In each motor pod of a drone a round controller board, 55 mm across, gives its heat to the aluminium motor base above it. The gap between them is 2.0 mm, set by metal spacers. Your part fills that gap. It also has to push the board down onto its seats, since nothing else holds it there.

From the motor's axis, in mm:
- The recess in the base is 52 across.
- Four feet of 7 mm diameter stand at radius 23, at 45° and every 90°. They run into the recess's wall with fillets of 2.6 mm radius.
- Solder joints to clear: three at radius 20, at −24°, 0° and 24°; two at (−20, ±4). From each of the three, a motor lead 2.6 mm thick runs up into the base.
- Small components stand where x is below 4 and y is beyond ±14.5. Nothing may press on them.
- The base has an open shaft bore in the middle, 21 across at its mouth, which should be closed off from the board.

400 a year.

The pad has to conduct heat, insulate and act as a spring, so it is heat-conducting silicone sheet. At 2.5 mm thick it is squeezed by a fifth in the 2.0 mm gap. That keeps it in contact on both faces and presses the board onto its seats.

The outline is a 51.4 mm disc, 0.3 mm inside the recess all round. Two corners are cut away where the small components stand. Cuts that ended right on the components' border, with a 2 mm corner radius, would leave silicone up to 0.8 mm inside it, and the sheet swells sideways when squeezed. So the cuts reach 1.5 mm further, to x = 5.5 and y = ±13, with a corner radius of 1.5 mm, which keeps the pad's edge 1.5 mm from the border all along. That is enough: squeezed from 2.5 to 2.0 mm, the sheet spreads by a quarter, and from a cut it is at most 8.5 mm to the next free edge or the bore, so each edge moves out by about 8.5 × 0.25 / 2 = 1.1 mm. Open notches 8.4 mm wide pass the four feet, so the pad has to be threaded only over the three motor leads. Left sharp, the notches' outer corners would overlap the fillets beside the feet by up to 0.7 mm. So those of the two notches at ±45° are rounded to 1.8 mm radius, which clears the fillets by 0.25 mm; at the other two feet the cuts for the small components clear them. Each solder joint has a 5.2 mm hole, since a sharp joint would cut into the silicone and lift it.

The middle stays whole. It carries no heat to the base, since the open bore lies above it, but it closes the shaft's bore, so that bearing grease or damp can't drop onto the board.

Laser cutting makes this outline from flat sheet without a die.

CAD program (build123d, mm):

```python
"""Thermal pad."""

import math
from build123d import *

POD_SCREW_R = 23
PILOT_ROOM = 52
ESC_D = 55
THERMAL_T = 2.5
THERMAL_CUT = (4, 14.5)  # border of the small components: x, and y to each side
CUT_GAP = 1.5  # from that border to the pad, which swells when squeezed
NOTCH_ROUND = 1.8  # clears the fillets beside the feet
PHASE_R = 20
PHASE_ANGLES = (-24, 0, 24)
ESC_SUPPLY = (-20, 4)
SIDES = (1, -1)


def polar(r, angle):
    return r * math.cos(math.radians(angle)), r * math.sin(math.radians(angle))


ARM_ANGLES = (45, 135, 225, 315)
POD_SCREWS = [polar(POD_SCREW_R, a) for a in ARM_ANGLES]
PHASES = [polar(PHASE_R, a) for a in PHASE_ANGLES]
SUPPLIES = [(ESC_SUPPLY[0], s * ESC_SUPPLY[1]) for s in SIDES]

with BuildPart() as pad:
    with BuildSketch() as outline:
        Circle(PILOT_ROOM / 2 - 0.3)
        with Locations(*[(THERMAL_CUT[0] - ESC_D / 2, s * (THERMAL_CUT[1] + ESC_D / 2)) for s in SIDES]):
            RectangleRounded(ESC_D + 2 * CUT_GAP, ESC_D + 2 * CUT_GAP, CUT_GAP, mode=Mode.SUBTRACT)
        with PolarLocations(POD_SCREW_R + 3, len(POD_SCREWS), ARM_ANGLES[0]):
            SlotCenterToCenter(6, 8.4, mode=Mode.SUBTRACT)
        fillet(outline.vertices().filter_by(lambda v: min(v.X, abs(v.Y)) > 14), NOTCH_ROUND)  # outer corners of the notches at 45 degrees to each side of x
        with Locations(*PHASES, *SUPPLIES):  # round the solder joints
            Circle(2.6, mode=Mode.SUBTRACT)
    extrude(amount=THERMAL_T)

result = pad.part
```
